Job: seat the front bearing of the forearm's roll axis in the aluminium elbow housing. The bearing is angular contact, 120 × 150 × 16 mm, and its outer ring is pushed backward, into the housing. In front of it sits a 130 × 150 × 10 mm shaft seal, flush with the housing's front face. That face is 28 mm ahead of the bearing's rear face, which is your datum.

The housing's barrel is 168 mm outside and must keep at least 5 mm of wall. It is machined from each end separately, so its front and rear bores may be out of line by a few hundredths, yet the two bearings must run true to each other. Preload is 1.2 kN, and warming can add 5 kN. The housing may run 30 K above the shop's temperature. Quantity: 300 a year.

Pressed straight into aluminium, the bearing would lose its fit: over 30 K a 150 mm bore opens about 0.05 mm more than the steel ring. A steel liner cuts that to about 0.02 mm: the bond makes its 3 mm of steel and the 6 mm of aluminium round it move together, and the steel is the stiffer. Bonding it in also lets a mandrel set the alignment while the adhesive cures, whatever the housing's bores do.

It is turned from thick C45 tube, 156 mm outside, which leaves room for a 0.1 mm bond gap and nearly 6 mm of housing wall. The bearing's seat is ground 0.005 mm under 150 mm, since a preloaded ring must not creep. At 30 K the ring still gets about 0.015 mm of play; then friction on the lip holds it, with about 10 N m from the preload alone (0.12 × 1.2 kN × 73 mm), which is more than the bearing's drag. The bore runs on to the front face and takes the seal too.

A lip 3 mm thick, with a 142 mm bore, stops the outer ring and stays clear of the balls. Under 6.2 kN it shears at about 4 MPa, and the bond over 31 mm of length at 0.4 MPa. The outside stays dry for the adhesive.

The part in build123d (millimetres):

```python
"""Front liner."""

import math
from build123d import *

LEAD = 0.5  # lead-in of seats, spigots and shaft ends
TIGHT = {0: 0.005, 10: 0.01, 25: 0.012, 60: 0.03, 100: 0.02}  # interference of a bearing's pressed ring, from that diameter up
SLIDE, SNUG = 0.004, 0.005  # play of its other ring, or interference if the bearing is preloaded
BEARINGS = {686: (6, 13, 5), 688: (8, 16, 5), 6900: (10, 22, 6), 6901: (12, 24, 6), 6001: (12, 28, 8), 6002: (15, 32, 9),
            6804: (20, 32, 7), 6806: (30, 42, 7), 71810: (50, 65, 7), 71824: (120, 150, 16)}
PRESSED_OUTSIDE = (686, 6900, 6804, 71810)  # the others are pressed on their shafts
PRELOADED = (71810, 71824)
ROLL_SHIM = (120.4, 128, 2)
BARREL = (-82, 148)
ROLL_FLOOR = -62
ROLL_BEARINGS = (ROLL_FLOOR + ROLL_SHIM[2], 120)
LINER_D = 156
LINER_LIP = (142, 3)


def tight(diameter):
    return max(by for size, by in TIGHT.items() if size <= diameter)


def ease(number):
    """The play of the ring that goes in last."""
    return -SNUG if number in PRELOADED else SLIDE


def seat(number):
    """The bore of a ball bearing: M6 if its outer ring is the pressed one; if not, J6, in which it slides, or slightly tight if the bearing is preloaded, as here."""
    return BEARINGS[number][1] + (-tight(BEARINGS[number][1]) if number in PRESSED_OUTSIDE else ease(number))


def chamfered(profile):
    """The corners of a profile (r, z), where a third number chamfers that corner."""
    out = []
    for before, p, after in zip(profile[-1:] + profile[:-1], profile, profile[1:] + profile[:1]):
        if len(p) == 2:
            out.append(p)
        else:
            out += [tuple(p[i] + (q[i] - p[i]) * p[2] / math.dist(p[:2], q[:2]) for i in (0, 1)) for q in (before, after)]
    return out


def half_section(profile):
    """The sketch of a turned piece, to be revolved about z."""
    return Face(Wire.make_polygon([(r, 0, z) for r, z in chamfered(profile)]))


def machine(*features):
    """Cuts features from the piece that is being built."""
    for feature in features:
        add(feature.solids(), mode=Mode.SUBTRACT)


LINER_DEPTHS = (ROLL_SHIM[2] + BEARINGS[71824][2], BARREL[1] - ROLL_BEARINGS[1])  # the front liner takes the seal too


def turned(profile, *cuts):
    with BuildPart() as piece:
        revolve(half_section(profile), Axis.Z)
        machine(*cuts)
    return piece.part


def liner_section(depth):
    """z = 0 is the shoulder that the bearing's outer ring bears on."""
    bore, (lip, lip_t) = seat(71824) / 2, LINER_LIP
    return [(lip / 2, -lip_t), (LINER_D / 2, -lip_t, LEAD), (LINER_D / 2, depth), (bore, depth, LEAD), (bore, 0), (lip / 2, 0)]


result = turned(liner_section(LINER_DEPTHS[1]))
```
